- Fixed guide for a valve's turning handle: it locks the handle at 0, 45 and 90° and stops it at both ends.
- z is height above the pipe axis on the stem axis; y runs along the pipe.
- Body: flat top at z = 40.5 mm, 20 mm thick along y, parallel sides free down to z = 31.5 mm. Nothing may be screwed into it.
- Pipe clamps begin at y = ±20.5 mm.
- Hub: 25.8 mm diameter from z = 46 to 80 mm, needing support at 46 mm. Below it, down to 41 mm, is a tang 14 mm wide, lying across the pipe at 0°.
- Handle rod: 9.9 mm, at z = 71 mm, swinging from +y to +x. Opposite, its sprung 6 mm tip reaches 17 mm from the axis and withdraws to 12 mm.
- An M5 set screw in the hub at z = 50 mm, facing +y at 0°, needs access.
- Load: 18.3 N m on the locked handle.
- 3,000 a year; up to 150 °C.

The handle's torque has to reach the body without a screw, so the part straddles it. It is 304, forged solid to its outer shape, then bored, milled and drilled.

- **Legs:** two crossing slots leave four. The 20.2 mm saddle fits the body; the other slot is 19 mm, so the part cannot go on a quarter turn out.
- **Foot:** nearly square, 39 mm over the corners. A round 31 mm foot would leave legs only 2.3 mm wide at the body's face; these are over 5 mm.
- **Bore:** 26 mm, leaving a 2.5 mm wall. At the wall's middle, 14.25 mm out, 18.3 N m is 1.28 kN, and the locked tip presses with 1.28 kN / (6 x 2.5 mm) = 86 MPa.
- **Lock holes:** three of 6.5 mm.
- **Lugs:** two, with tops at 46 mm to carry the hub and faces 7.1 mm from the axis to stop its tang.
- **Cut-away:** its ends stay about 1 mm clear of the rod, so the lugs take the stop.
- **Key hole:** 6 mm, for the set screw.

The model, in FreeCAD:

```python
"""Housing. Stem along z, z = 0 on the pipe's axis."""

import FreeCAD as App
import Part
from FreeCAD import Vector
from math import cos, pi, sqrt

BODY_D = 85
PLATE_T = 10
EDGE = 0.3
CORNER_R = 2.5
FLAT_Z, ROD_Z, TOP_Z = 40.5, 71, 80
LUG_Z, SCREW_Z = 46, 50
HOUSING_D, HOUSING_BORE, FOOT_DIAGONAL = 31, 26, 39
LEG_Z, FLARE_Z, WAIST_Z, WINDOW_Z = 34, 44, 60, 65.5
WINDOW_END, WINDOW_R = 6, 1.5
SADDLE_W, ARCH_W = 2 * PLATE_T + 0.2, 19
LOCK_HOLE = 6.5
LOCK_ANGLES = (0, 45, 90)
FOOT_BORE, KEY_HOLE = 21, 6
LUG_FACE, SWEEP_R = 7.1, 13.4


def corners(prism, *points):
    """The upright edges of a prism that stand at the given points."""
    return [e for e in prism.Edges
            if any(abs(e.CenterOfMass.x - x) < 0.01 and abs(e.CenterOfMass.y - y) < 0.01 for x, y in points)]


def lock_way(angle):
    """Where the rod's tip points when the valve is closed by this angle."""
    return App.Rotation(Vector(0, 0, 1), -angle).multVec(Vector(0, -1, 0))


def housing_section(z):
    """Four conics, HOUSING_D over the sides: a circle at the waist, which fills out along an S to the square foot."""
    r, rise = HOUSING_D / 2, (z - FLARE_Z) / (WAIST_Z - FLARE_Z)
    diagonal = HOUSING_D + (FOOT_DIAGONAL - HOUSING_D) * (1 + cos(pi * rise)) / 2
    fullness = diagonal / (r * sqrt(2)) - 1
    edges = []
    for x, y in ((r, 0), (0, r), (-r, 0), (0, -r)):
        conic = Part.BezierCurve()
        conic.setPoles([Vector(x, y, z), Vector(x - y, x + y, z), Vector(-y, x, z)])
        conic.setWeight(2, fullness / (1 - fullness))
        edges.append(conic.toShape())
    return Part.Wire(edges)


def housing_outside(bottom=LEG_Z, top=TOP_Z):
    flare = Part.makeLoft([housing_section(z) for z in range(FLARE_Z, WAIST_Z + 1, 2)], True, False, False, 8)
    foot = Part.Face(housing_section(FLARE_Z)).extrude(Vector(0, 0, bottom - FLARE_Z))
    neck = Part.makeCylinder(HOUSING_D / 2, top - WAIST_Z, Vector(0, 0, WAIST_Z))
    return flare.fuse(foot).fuse(neck).removeSplitter()


housing = housing_outside()
housing = housing.cut(Part.makeCylinder(FOOT_BORE / 2, TOP_Z))
housing = housing.cut(Part.makeCylinder(HOUSING_BORE / 2, TOP_Z - LUG_Z, Vector(0, 0, LUG_Z)))
housing = housing.makeChamfer(EDGE, [e for e in housing.Edges if e.CenterOfMass.z > TOP_Z - 0.01])

# The hub's tang swings in two quarters of the floor; the two lugs between them carry the hub, and stop it at open and at shut
half = [(-LUG_FACE, -LUG_FACE), (-LUG_FACE, -SWEEP_R), (SWEEP_R, -SWEEP_R), (SWEEP_R, LUG_FACE)]
outline = half + [(-x, -y) for x, y in half]
profile = Part.makePolygon([Vector(x, y, LUG_Z + EDGE) for x, y in outline + outline[:1]])
sweep = Part.Face(profile).extrude(Vector(0, 0, -LUG_Z))
sweep = sweep.makeFillet(CORNER_R, corners(sweep, *outline[1::2]))
sweep = sweep.makeFillet(SWEEP_R, corners(sweep, *outline[2::4]))
housing = housing.cut(sweep)

# Two crossing slots leave four legs; only the wider one goes over the body
housing = housing.cut(Part.makeBox(ARCH_W, BODY_D, FLAT_Z, Vector(-ARCH_W / 2, -BODY_D / 2, 0)))
housing = housing.cut(Part.makeBox(BODY_D, SADDLE_W, FLAT_Z, Vector(-BODY_D / 2, -SADDLE_W / 2, 0)))

# Cut-away: its ends stay clear of the rod
window = Part.makeBox(HOUSING_D, HOUSING_D, HOUSING_D, Vector(-WINDOW_END, -WINDOW_END, WINDOW_Z))
window = window.makeFillet(WINDOW_R, [e for e in window.Edges if e.CenterOfMass.z < WINDOW_Z + 0.01])
housing = housing.cut(window)

for angle in LOCK_ANGLES:
    housing = housing.cut(Part.makeCylinder(LOCK_HOLE / 2, HOUSING_D, Vector(0, 0, ROD_Z), lock_way(angle)))

# Way in for the set screw and its key
housing = housing.cut(Part.makeCylinder(KEY_HOLE / 2, HOUSING_D, Vector(0, 0, SCREW_Z), Vector(0, 1, 0)))

result = housing
Part.show(result)
```
